One piece at a quadcopter's tail holds the battery inlet and the radio parts. Datum: on the deck, midway between the rear standoffs; distances run aft and up.

- Standoffs: 5 mm across, 30 high, 26 apart, with plates above and below, which end 4 and 6 mm aft. The piece must grip them.
- XT90 panel inlet: body 22 x 11 mm, two 2.9 mm tapping screws 34 apart. Flange 20.9 aft, 38 up, facing aft and 43° above level. Plugging in pushes 80 N.
- Video antenna's SMA bulkhead, 6.35 mm thread: 30 aft, 15 up, same angle.
- Control antenna: 60 mm rod lying crosswise, 29 aft, 4 up, with a soft middle 4 mm thick and 40 long; fitted from below with its cable on.
- Positioning module, 17 x 12 x 5: level, open to the sky, 8.3 to one side, 40.5 aft, top at 9.
- Receiver, 17 x 11 x 3, inside.
- M3 accessory hole through the side away from the positioning module, 41.5 aft, 4.5 up.

Nothing below the deck's level. 500 a year.

So many parts at odd angles, at 500 a year, suit printing in PA12: no mould, and undercuts cost nothing.

Two side walls, 3 mm thick and 40 apart outside, carry a sloping back, square to the antenna. The SMA jack goes through it in a 6.6 mm hole. Above it a 30 x 15 mm box takes the inlet, with ears 7 mm deep for the tapping screws. The line of the 80 N push crosses the standoffs about 18 mm up, between the plates, so it presses the holder home.

Sleeves over the full 30 mm slip onto the standoffs. Printed bores are too rough to grip evenly, so only a short band at each end is reamed, to 4.93 mm; the rest is free at 5.6.

The control antenna snaps up into 3.8 mm holes through 3.2 mm throats, which its soft middle can pass. The positioning module lies in an open tray between the walls' rear ears, and the receiver is taped to a wall inside. The plug push and the grip need testing on first prints.

CAD program (CadQuery, mm):

```python
"""Tail holder."""

import math
import cadquery as cq

CLEAR = {2: 2.2, 3: 3.2, 4: 4.3}  # close clearance holes
STANDOFF_D, STANDOFF_H = 5, 30
TAIL_POST_X = 13
TAIL_W, TAIL_WALL, TAIL_SLEEVE_D, TAIL_PLAY = 40, 3, 9, 0.3
GRIP_D, GRIP_L = 4.93, 3  # a reamed band at each end of a sleeve grips the standoff
ANTENNA_ANGLE, ANTENNA_Y, ANTENNA_Z = 43, 30, 15  # above level; its foot
SLOPE_TOP, SLOPE_FOOT = 23.5, -6
TAIL_FRONT, TAIL_EAR_Y, TAIL_EAR_R = 4.5, 41.5, 4.5
INLET_S, INLET_N, INLET_BOX_W, INLET_BOX_H, INLET_BOX_BACK = 23, 9, 30, 15, -6.5
INLET_FLUTES, FLUTE_PITCH, FLUTE_W, FLUTE_DEPTH = 5, 5, 1.6, 0.8
XT90_W = 22
XT90_H = 11
XT90_SCREWS = 34
XT90_EAR_R = 4.5
INLET_EAR_T = 7
INLET_PILOT = 2.4
SMA_HOLE = 6.6
DIPOLE_Y = 29
DIPOLE_Z = 4
DIPOLE_BOSS_D = 4
DIPOLE_HOLE, DIPOLE_THROAT = 3.8, 3.2  # its soft boss snaps in from below, feed and all
GPS_W, GPS_L, GPS_T, GPS_X, GPS_Y, GPS_WALL = 12, 17, 5, 8.3, 40.5, 1.2  # level in a tray between the ears, aft of the inlet
SLOPE = cq.Plane(
    origin=(0, ANTENNA_Y, ANTENNA_Z),
    xDir=(-1, 0, 0),
    normal=(0, math.cos(math.radians(ANTENNA_ANGLE)), math.sin(math.radians(ANTENNA_ANGLE))),
)


def slope_workplane(s=0, n=0):
    """A workplane parallel to the slope, s up along it and n out from it."""
    return cq.Workplane(cq.Plane(SLOPE.toWorldCoords((0, s, n)), SLOPE.xDir, SLOPE.zDir))


def inlet_flange():
    x0, x1 = XT90_W / 2 - 2, XT90_SCREWS / 2 + XT90_EAR_R * 0.4
    y0, rise = INLET_BOX_H / 2, XT90_EAR_R * 0.9
    return (
        slope_workplane(INLET_S, INLET_N)
        .polyline([(-x0, -y0), (x0, -y0), (x1, -rise), (x1, rise), (x0, y0), (-x0, y0), (-x1, rise), (-x1, -rise)])
        .close()
        .extrude(-INLET_EAR_T)
        .pushPoints([(-XT90_SCREWS / 2, 0), (XT90_SCREWS / 2, 0)])
        .circle(XT90_EAR_R)
        .extrude(-INLET_EAR_T)
    )


def on_slope(s, n=0):
    point = SLOPE.toWorldCoords((0, s, n))
    return point.y, point.z


inside, height = TAIL_W - 2 * TAIL_WALL, STANDOFF_H

# the side walls, with their accessory ears
wall = (
    cq.Workplane("YZ")
    .moveTo(TAIL_FRONT, 0)
    .lineTo(TAIL_EAR_Y, 0)
    .threePointArc((TAIL_EAR_Y + TAIL_EAR_R, TAIL_EAR_R), (TAIL_EAR_Y, 2 * TAIL_EAR_R))
    .lineTo(*on_slope(SLOPE_FOOT))
    .lineTo(*on_slope(SLOPE_TOP))
    .lineTo(TAIL_FRONT, height)
    .close()
    .extrude(TAIL_WALL)
)
ear_hole = cq.Workplane("YZ").moveTo(TAIL_EAR_Y, TAIL_EAR_R).circle(CLEAR[3] / 2).extrude(TAIL_WALL)
dipole_hole = cq.Workplane("YZ").moveTo(DIPOLE_Y, DIPOLE_Z).circle(DIPOLE_HOLE / 2).extrude(TAIL_WALL)
throat = [(DIPOLE_THROAT / 2, DIPOLE_Z), (DIPOLE_THROAT / 2, DIPOLE_Z / 2), (DIPOLE_BOSS_D / 2 + TAIL_PLAY, 0)]
dipole_throat = (
    cq.Workplane("YZ")
    .polyline([(DIPOLE_Y + y, z) for y, z in throat] + [(DIPOLE_Y - y, z) for y, z in reversed(throat)])
    .close()
    .extrude(TAIL_WALL)
)
wall = wall.cut(ear_hole).cut(dipole_hole).cut(dipole_throat)
holder = wall.translate((inside / 2, 0, 0)).union(wall.translate((-TAIL_W / 2, 0, 0)))

# sleeves for the standoffs, tied to the walls
sleeve = (
    cq.Workplane("XY")
    .moveTo(TAIL_POST_X, 0)
    .circle(TAIL_SLEEVE_D / 2)
    .extrude(height)
    .polyline([
        (TAIL_POST_X, 0),
        (inside / 2, 0),
        (TAIL_W / 2, TAIL_FRONT),
        (TAIL_W / 2, TAIL_FRONT + 2),
        (inside / 2, TAIL_FRONT + 2),
        (TAIL_POST_X, 3),
    ])
    .close()
    .extrude(height)
)
holder = holder.union(sleeve).union(sleeve.mirror("YZ"))

grip, free = GRIP_D / 2, STANDOFF_D / 2 + TAIL_PLAY
end = [(0, 0), (free, 0), (grip, 2 * TAIL_PLAY), (grip, GRIP_L), (free, GRIP_L + 2 * TAIL_PLAY)]
bore = (
    cq.Workplane("XZ")
    .polyline(end + [(r, height - z) for r, z in reversed(end)])
    .close()
    .revolve(360, (0, 0, 0), (0, 1, 0))
)
for side in (1, -1):
    holder = holder.cut(bore.translate((side * TAIL_POST_X, 0, 0)))

# the sloping back
holder = holder.union(
    slope_workplane((SLOPE_TOP + SLOPE_FOOT) / 2).rect(TAIL_W, SLOPE_TOP - SLOPE_FOOT).extrude(-TAIL_WALL)
)
# shoulders beside the inlet's box
holder = holder.union(
    slope_workplane(SLOPE_TOP - INLET_BOX_H / 4).rect(TAIL_W, INLET_BOX_H / 2).extrude(INLET_BOX_BACK)
)
holder = holder.union(
    slope_workplane(INLET_S, INLET_N).rect(INLET_BOX_W, INLET_BOX_H).extrude(INLET_BOX_BACK - INLET_N)
)
holder = holder.cut(slope_workplane().circle(SMA_HOLE / 2).extrude(TAIL_WALL, both=True))

# the positioning module's tray
tray = cq.Workplane("XY", origin=(GPS_X, GPS_Y, 2 * TAIL_EAR_R))
holder = holder.union(
    tray.rect(GPS_L + TAIL_PLAY + 2 * GPS_WALL, GPS_W + TAIL_PLAY + 2 * GPS_WALL).extrude(-(GPS_T + GPS_WALL))
)
holder = holder.cut(tray.rect(GPS_L + TAIL_PLAY, GPS_W + TAIL_PLAY).extrude(-GPS_T))
holder = holder.cut(
    cq.Workplane("XY", origin=(GPS_X, GPS_Y - GPS_W / 2, 2 * TAIL_EAR_R - 2))
    .rect(5, 4 * GPS_WALL)
    .extrude(-(GPS_T - 2))  # for its lead
)

holder = holder.union(inlet_flange())
opening = cq.Sketch().rect(XT90_W + TAIL_PLAY, XT90_H + TAIL_PLAY).vertices().fillet(2)
holder = holder.cut(
    slope_workplane(INLET_S, INLET_N).placeSketch(opening).extrude(INLET_BOX_BACK - INLET_N)
)
holder = holder.cut(
    slope_workplane(INLET_S, INLET_N)
    .rarray(XT90_SCREWS, 1, 2, 1)
    .circle(INLET_PILOT / 2)
    .extrude(-(INLET_EAR_T + 1))
)
holder = holder.cut(
    slope_workplane(INLET_S + INLET_BOX_H / 2, INLET_N - 1)
    .rarray(FLUTE_PITCH, 1, INLET_FLUTES, 1)
    .rect(FLUTE_W, 2 * FLUTE_DEPTH)
    .extrude(INLET_BOX_BACK - INLET_N)
)

result = holder
```
